Two live copper bars on a drone's power board need shielding from each other and from dropped tools. Origin on the board's centre and top face.
- Board: 120 x 72, with M3 screws at (±55.5, ±31.5), shared with this piece.
- Bars: 96 x 14 x 4, lying along x, centred at (9, 10) and (-9, -10). Each has M6 studs at its middle and 40 either side, with tips at z = 20.
- Battery lugs: on the middle studs, leaving toward +y, 10 mm wide at the barrel and 12 mm at the palm round the stud. The one at x = -9 is raised 4 mm and crosses over the other bar. They mustn't turn as their nuts are tightened.
- Other lugs leave from the outer studs, toward the bars' ends.
- A flat cover closes the top, with two M3 screws.
- 66.6 V nominal, 330 A for seconds. Flame-retardant.
- 200 a year.

The bars are 6 mm apart, so a dropped spanner is the danger. A 2 mm wall stands between them, 21 mm high, which is 1 mm over the stud tips, so the cover can lie flat on it. It is lower only where the raised lug crosses.

Thin walls, lug channels at two heights and undercuts over the bars suit sintering, in a flame-retardant PA12.

Each battery lug lies in its own channel, 11 mm wide for its 10 mm barrel, which stops it turning with the nut. The channel at x = -9 has its floor 4 mm higher, so it bridges the other bar with nylon underneath. Outer walls 1.5 mm thick stop short at opposite corners and let the other leads out.

Feet 3 mm thick reach the board's four screws, so the guard needs none of its own. A 7 mm post at each end of the middle wall takes an insert for the cover.

The part in OpenSCAD (millimetres):

```openscad
// Bus guard. On the power board, under its four screws. The nylon is a flame-retardant grade

$fn = 96;
eps = 0.01;

CLEAR_M3 = 3.4;
POWER_PCB = [120, 72];
PCB_EDGE = 4.5;
BUS_BAR = [96, 14, 4];
BUS_AT = [[9, 10], [-9, -10]];
LUG_SPACER_H = 4;  // it lifts the pack's minus lug over the plus bar
GUARD_H = 21;
GUARD_WALL = 1.5;
GUARD_DIVIDER = 2;
GUARD_FOOT = 3;
GUARD_PLAY = 0.5;
// its sides' outside and ends, and the channels' end
GUARD_Y = 19.5;
GUARD_SIDE = [-34, 52];
GUARD_CHANNEL = 25;
GUARD_SCREWS = [[-58.5, 0], [58.5, 0]];
PACK_LUG_D = 10;  // barrel's diameter

end = GUARD_SCREWS[1][0];
inner = GUARD_Y - GUARD_WALL;
half = PACK_LUG_D / 2 + GUARD_PLAY;
screw_x = POWER_PCB[0] / 2 - PCB_EDGE;
screw_y = POWER_PCB[1] / 2 - PCB_EDGE;
foot_r = 3;

function span(size, middle = 0) = [middle - size / 2, middle + size / 2];

// A box between two x, two y and two z.
module block(x, y, z) {
    translate([x[0], y[0], z[0]])
        cube([x[1] - x[0], y[1] - y[0], z[1] - z[0]]);
}

// A foot under the leads, from the divider's end to two screws
module foot() {
    left = screw_x - 4;
    right = end + 3.5;
    top = screw_y + 4;
    linear_extrude(GUARD_FOOT)
        difference() {
            offset(r = foot_r) offset(delta = -foot_r)
                translate([left, -top]) square([right - left, 2 * top]);
            translate([left - eps, -inner])
                square([end - 1 - left + eps, 2 * inner]);
        }
}

module body() {
    block(span(2 * end), span(GUARD_DIVIDER), [0, GUARD_H]);
    for (p = GUARD_SCREWS)
        translate(p) cylinder(d = 7, h = GUARD_H);

    for (turn = [0, 180])
        rotate([0, 0, turn]) {
            block(GUARD_SIDE, [inner, GUARD_Y], [0, GUARD_H]);
            block(span(2 * end), [inner, GUARD_Y], [0, GUARD_FOOT]);
            foot();
        }

    // The lugs' channels
    starts = [inner, 0];
    for (i = [0, 1])
        block(span(2 * (half + GUARD_WALL), BUS_AT[i][0]), [starts[i], GUARD_CHANNEL], [0, GUARD_H]);
}

difference() {
    body();

    // Room for the lugs and the bus bars
    floors = [0, LUG_SPACER_H];
    for (i = [0, 1]) {
        x = BUS_AT[i][0];
        y = BUS_AT[i][1];
        block(span(2 * half, x), [y, GUARD_CHANNEL + eps],
              [BUS_BAR[2] + floors[i] - GUARD_PLAY, GUARD_H + eps]);
        block(span(BUS_BAR[0] + 2 * GUARD_PLAY, x), span(BUS_BAR[1] + 2 * GUARD_PLAY, y),
              [-eps, BUS_BAR[2] + GUARD_PLAY]);
    }

    // The board's screws
    for (sx = [-1, 1], sy = [-1, 1])
        translate([sx * screw_x, sy * screw_y, -eps])
            cylinder(d = CLEAR_M3, h = GUARD_FOOT + 2 * eps);

    // The guard's screws, from the top
    for (p = GUARD_SCREWS)
        translate([p[0], p[1], GUARD_H - 6])
            cylinder(d = 4, h = 6 + eps);
}
```
